The hollow upper arm of a wheelchair-mounted robot joins two parallel joints 410 mm apart, both of which open on the same plane, and a flat cable runs through it. At each joint a ring is bonded in: its flange ends 11.5 mm above that plane and its sleeve, 76.4 mm in diameter, goes on to 22 mm, while the drives inside reach 38 mm up within a diameter of 64 mm and a cover band leaves 81.8 mm for the shell's end. The shell carries 25.5 N m at the shoulder, falling to 10 N m at the elbow, both about the joint axes; its bending may lower the hand, 900 mm from the shoulder, by 1 mm at most, the folded forearm needs the space below the plane, and 100 are made a year.

Stiffness settles this part, not strength. Midway the shell is 62 mm wide and 51 mm deep with a 2 mm wall, so its second moment, taken as an ellipse, is about 146,000 mm⁴. A mean 17.7 N m over 410 mm turns it by 17,700 × 410 / (70,000 × 146,000) = 0.7 mrad, or about 0.5 mm at the hand. Polyamide of the same wall would sag some 40 times as far.

Investment casting in A356 makes the curved, closed hollow in one piece, and its core comes out through the two mouths. The barrels are 81 mm across and flow into a narrower neck, which stays about 11 mm above the joint plane to leave room for the forearm.

Where the neck leaves a barrel, the wall bends away from the ring. A cast collar in each mouth completes the circle there, so the adhesive holds the sleeve all round. The seats are then machined to 76.6 mm, for a bond line of 0.1 mm.

CAD program (build123d, mm):

```python
"""Upper arm shell."""

import math
from itertools import accumulate
from types import SimpleNamespace as Sizes
from build123d import *

UPPER_ARM_LENGTH = 410
BOND_LINE = 0.1
GEAR_SEAT = -2
ROTOR_BEARING_W, CROSS_W, WASHER_H, LIP = 4, 8, 0.6, 0.8
CLAMP_GAP = 0.2  # the seats of a clamped bearing are this much shorter than its rings (0 to -0.12 wide), so that the screws press them
ENCODER_T = 2
SENSOR_GAP = 1.6
MAGNET_ROOM = 0.6
COVER_PILOT, COVER_T = 1.2, 1.5


def actuator(**sizes):
    """Adds the stations along the axis that follow from the sizes."""
    j = Sizes(**sizes)
    j.stagger = 180 / j.row_n
    j.gear_top = GEAR_SEAT + j.gear_w
    j.cup_top = GEAR_SEAT + j.cup_len
    j.boss_z, j.cross_z = j.cup_top - 1, j.cup_top + 2
    j.cross_top = j.cross_z + CROSS_W
    j.housing_top = j.cross_top + LIP - CLAMP_GAP
    j.clamp_top = j.cross_top + LIP + j.clamp_t
    j.cap_z = j.clamp_top + j.gear_m + 0.5
    j.cap_boss_top = j.cap_z + j.cap_t + j.cap_boss
    j.wave_seat = GEAR_SEAT - CLAMP_GAP * j.retained
    j.stack_z = j.windings_z - (j.motor_len - j.stack) / 2
    j.rotor_end = j.stack_z - j.stack - 2
    j.rear_z = j.rotor_end - 0.6
    j.rear_end = j.rear_z - ROTOR_BEARING_W
    j.cover_lip = j.rear_end - WASHER_H - LIP
    j.housing_end = j.windings_z - j.motor_len - 1 - COVER_PILOT
    j.cover_face = j.housing_end - COVER_T
    j.shaft_end = j.cover_lip - 0.4 - ENCODER_T
    j.board_z = j.shaft_end - SENSOR_GAP
    j.magnet_z = j.shaft_end + j.magnet_back
    j.magnet_top = j.magnet_z + j.magnet[1]
    j.shaft_seal_z = j.magnet_top + MAGNET_ROOM
    j.cover_r = j.motor_od / 2 + 2
    j.row_r = j.ring_od / 2 - j.row_sink
    return j


LARGE = actuator(
    name="Large", shell=81, band=87, band_w=25,
    ring_od=83, ring_len=11.5, pilot=75, pilot_len=10.2, seal=72.7, sleeve=76.4, sleeve_bore=73, sleeve_end=22,
    row_z=5.5, row_n=8, row_m=4, row_len=10, row_sink=0.4,
    gear_od=60, gear_w=5, gear_pd=43.18, gear_pcd=54, gear_n=8, gear_m=3, gear_len=30, register=47, cup_len=12.5,
    boss=28, boss_pcd=19, boss_bore=11, boss_len=25, dowel=(2.5, 20), dowel_at=(30, 150, 210, 330), flange_t=4.5,
    wave_bore=15, wave_pcd=20, wave_m=2.5, wave_len=10,
    cross=(25, 41), clamp_t=2, flute_d=10, flute_gap=15, cap_od=63.6, cap_t=3.7, cap_boss=0,
    motor_od=50, stack=8, motor_len=16, windings_z=-10, motor_gap_d=35, motor_gap=0.6, motor_bore=26, slots=18, poles=20, lead_r=21.5,
    front=(25, 32), rear=(20, 27), retained=True, tube=10, shaft_seal=(12, 16), magnet=(15, 6), magnet_back=1.2, slip=(8, 16))
UP = (Align.CENTER, Align.CENTER, Align.MIN)
UPPER_ARM_WALL = 2
WRIST_WALL = 2.6
SEAT_RUN_OUT = 0.5


def round_start(joint):
    return (joint.shell / 2, joint.ring_len, -joint.shell / 2, joint.ring_len, joint.shell / 2, 0.5, 2, 2)


LARGE_HEAD = [  # the barrel, alike at the shoulder and the elbow
    round_start(LARGE),
    (40.5, 12.3, -40.5, 25, 40.5, 0.5, 2, 2),
    (40.7, 13.1, -39.5, 37, 40.2, 0.49, 2, 2.05),
    (41.2, 13.7, -32, 49, 39.7, 0.46, 2, 2.2),
    (42, 14, -15, 55, 39.4, 0.41, 2.1, 2.7),
    (43, 14.2, 6, 57, 37.5, 0.38, 2.3, 3.2),
]
UPPER_ARM_HALF = [
    *LARGE_HEAD,
    (45, 14.2, 28, 58, 36, 0.42, 2.4, 3.2),
    (54, 14, 51, 59, 34.5, 0.48, 2.5, 2.9),
    (90, 12, 90, 61, 32.5, 0.5, 2.5, 2.6),
    (160, 11, 160, 62, 31, 0.5, 2.4, 2.4),
]
UPPER_ARM_ROWS = UPPER_ARM_HALF + [(UPPER_ARM_LENGTH - r[0], r[1], UPPER_ARM_LENGTH - r[2], *r[3:]) for r in UPPER_ARM_HALF[::-1]]


def even(rows, steps, pitch):
    """Rows about one pitch apart, on curves that pass through the given ones and never overshoot them."""
    rates = [[(v - u) / h for u, v in zip(a, b)] for a, b, h in zip(rows, rows[1:], steps)]
    slopes = [rates[0], *([2 * p * q / (p + q) if p * q > 0 else 0 for p, q in zip(a, b)] for a, b in zip(rates, rates[1:])), rates[-1]]
    starts, count, out = [0, *accumulate(steps)], round(sum(steps) / pitch), []
    for i in range(count + 1):
        s = starts[-1] * i / count
        k = max(j for j in range(len(steps)) if starts[j] <= s)
        t, h = (s - starts[k]) / steps[k], steps[k]
        out.append([(1 + 2 * t) * (1 - t) ** 2 * a + t * (1 - t) ** 2 * h * p + t * t * (3 - 2 * t) * b + t * t * (t - 1) * h * q
                    for a, b, p, q in zip(rows[k], rows[k + 1], slopes[k], slopes[k + 1])])
    return out


def link_section(inner, outer, half, mid, n_in, n_out):
    """Four splines, which meet on the mould's parting (the XZ plane) and on the widest line."""
    centre, edges = inner + (outer - inner) * mid, []
    spokes = [inner - centre, Vector(0, half, 0), outer - centre, Vector(0, -half, 0), inner - centre]
    turns = [(math.cos(k * math.pi / 16), math.sin(k * math.pi / 16)) for k in range(9)]
    for a, b, n in zip(spokes, spokes[1:], (n_in, n_out, n_out, n_in)):
        points = [centre + (a * c + b * s) / (c ** n + s ** n) ** (1 / n) for c, s in turns]
        edges.append(Edge.make_spline(points, [b * math.pi / 16, -a * math.pi / 16], parameters=list(range(9)), scale=False))
    return Wire(edges)


def link_sections(rows, wall=0.0, pitch=5):
    """The sections of a link's outside or, with a wall, of the room inside it, which runs 1 past both ends."""
    rows = even(rows, [math.dist(a[2:4], b[2:4]) for a, b in zip(rows, rows[1:])], pitch)
    inner, outer = ([Vector(r[k], 0, r[k + 1]) for r in rows] for k in (0, 2))
    sections, last = [], len(rows) - 1
    for k, r in enumerate(rows):
        a, b = max(k - 1, 0), min(k + 1, last)
        across = (outer[k] - inner[k]).normalized()
        if k in (0, last):
            past = Vector(across.Z, 0, -across.X) * (1 if k else -1) * bool(wall)
            ends, lean = (inner[k] + across * wall + past, outer[k] - across * wall + past), 0
        else:
            t_in, t_out = (inner[b] - inner[a]).normalized(), (outer[b] - outer[a]).normalized()
            ends = (inner[k] + Vector(-t_in.Z, 0, t_in.X) * wall, outer[k] + Vector(t_out.Z, 0, -t_out.X) * wall)
            lean = (rows[b][4] - rows[a][4]) / ((inner[b] + outer[b] - inner[a] - outer[a]).length / 2)
        sections.append(link_section(*ends, r[4] - wall * math.hypot(1, lean), *r[5:]))
    return sections


def link_body(rows, wall=0.0):
    return Solid.make_loft(link_sections(rows, wall))


def link_room(rows, wall, seats):
    """The hollow of a link. A cast shell has a collar in each mouth, which takes the ring all round."""
    with BuildPart() as room:
        add(link_body(rows, wall))
        for place, joint in seats * (wall < WRIST_WALL):
            with BuildSketch(Plane(place)):
                Circle(joint.sleeve / 2 + BOND_LINE + wall)
                Circle(joint.sleeve_bore / 2, mode=Mode.SUBTRACT)
            extrude(amount=joint.sleeve_end, mode=Mode.SUBTRACT)
    return room.part


UPPER_ARM_SEATS = [(Location(), LARGE), (Pos(UPPER_ARM_LENGTH, 0, 0), LARGE)]
rows = UPPER_ARM_ROWS
wall = UPPER_ARM_WALL
seats = UPPER_ARM_SEATS

with BuildPart() as shell:
    add(link_body(rows))
    add(link_room(rows, wall, seats), mode=Mode.SUBTRACT)
    for place, joint in seats:
        with Locations(place):
            Cylinder(joint.sleeve / 2 + BOND_LINE, joint.sleeve_end + SEAT_RUN_OUT, align=UP, mode=Mode.SUBTRACT)

result = shell.part
```
